In a jar's toggle latch, this part hangs from the lever and pulls down a tongue on the lid. Its lower end turns in two wire coils on the lever, 4.3 mm inside, whose outer faces stand 16 mm either side of centre and whose upper inside faces carry the pull 12.3 mm from centre. The tongue, two 2.3 mm wires 21 mm apart between centres, has its top 32.9 mm above those faces when shut, and the part must be 0.2 mm short of that and stay centred on the tongue. The pull reaches 192 N as the toggle passes over centre; some give is welcome, the jar is boiled and washed, and the yearly need is 500,000.

An inverted U of 2.3 mm wire gives the pull and some spring in one piece. I use spring-hard 301 stainless, bent on a wire former. From pins to bar it measures 35.0 mm between centres, so 32.7 mm between the faces that bear, which gives the 0.2 mm of preload.

The legs stand 18 mm from centre at the bottom, so they pass the coils with about 0.9 mm to spare. Their ends turn inward as 10.5 mm pins, long enough to go right through the coils, and are sprung in. Higher up the legs close in to a waist and then open slightly to the bar. The bar's straight part ends about 11 mm from centre, just outside the centres of the tongue's wires, so its rounded corners centre it.

Because the legs bow out past the line of pull, they flex. Each carries 96 N at 5.7 mm: 96 × 5.7 / 1.19 = 460 MPa, and some 620 MPa on the inside of the pin's corner, against a yield near 1,400 MPa.

The part in FreeCAD (millimetres):

```python
"""Catch loop."""

from math import cos, tan

import FreeCAD as App
import Part
from FreeCAD import Vector

WIRE, END_CHAMFER = 2.3, 0.3
BEND = 3.3  # centre-line radius of corners
LOOP_TOP, LOOP_WAIST, LOOP_BOW, LOOP_R = 14.8, (13.5, 8.5), (18, 16), 6
LOOP_PIN = 10.5
LOOP_L = 35.002  # from pin to bar, between centre lines


def catch_loop_path():
    """Pin, bowed leg, waist and bar."""
    half = [
        (LOOP_BOW[0] - LOOP_PIN, 0),
        (LOOP_BOW[0], 0),
        (LOOP_BOW[0], LOOP_L - LOOP_BOW[1]),
        (LOOP_WAIST[0], LOOP_L - LOOP_WAIST[1]),
        (LOOP_TOP, LOOP_L),
    ]
    points = [Vector(0, y, z) for y, z in half + [(0, LOOP_L)] + [(-y, z) for y, z in reversed(half)]]
    radii = [BEND, LOOP_R, LOOP_R, BEND, 0, BEND, LOOP_R, LOOP_R, BEND]

    edges = []
    position = points[0]
    for before, corner, after, radius in zip(points, points[1:], points[2:], radii):
        heading, leaving = (corner - before).normalize(), (after - corner).normalize()
        half_angle = heading.getAngle(leaving) / 2
        setback = radius * tan(half_angle)
        start, end = corner - heading * setback, corner + leaving * setback
        edges.append(Part.makeLine(position, start))
        if radius:
            inward = (leaving - heading).normalize()
            middle = corner + inward * (radius / cos(half_angle) - radius)
            edges.append(Part.Arc(start, middle, end).toShape())
        position = end
    edges.append(Part.makeLine(position, points[-1]))
    return Part.Wire(edges)


path = catch_loop_path()

profile = Part.Wire(Part.makeCircle(WIRE / 2, Vector(0, LOOP_BOW[0] - LOOP_PIN, 0), Vector(0, 1, 0)))
loop = path.makePipeShell([profile], True, False, 1)  # solid, not Frenet, right corners

end_edges = [edge for face in loop.Faces if isinstance(face.Surface, Part.Plane) for edge in face.Edges]
result = loop.makeChamfer(END_CHAMFER, end_edges)
Part.show(result)
```
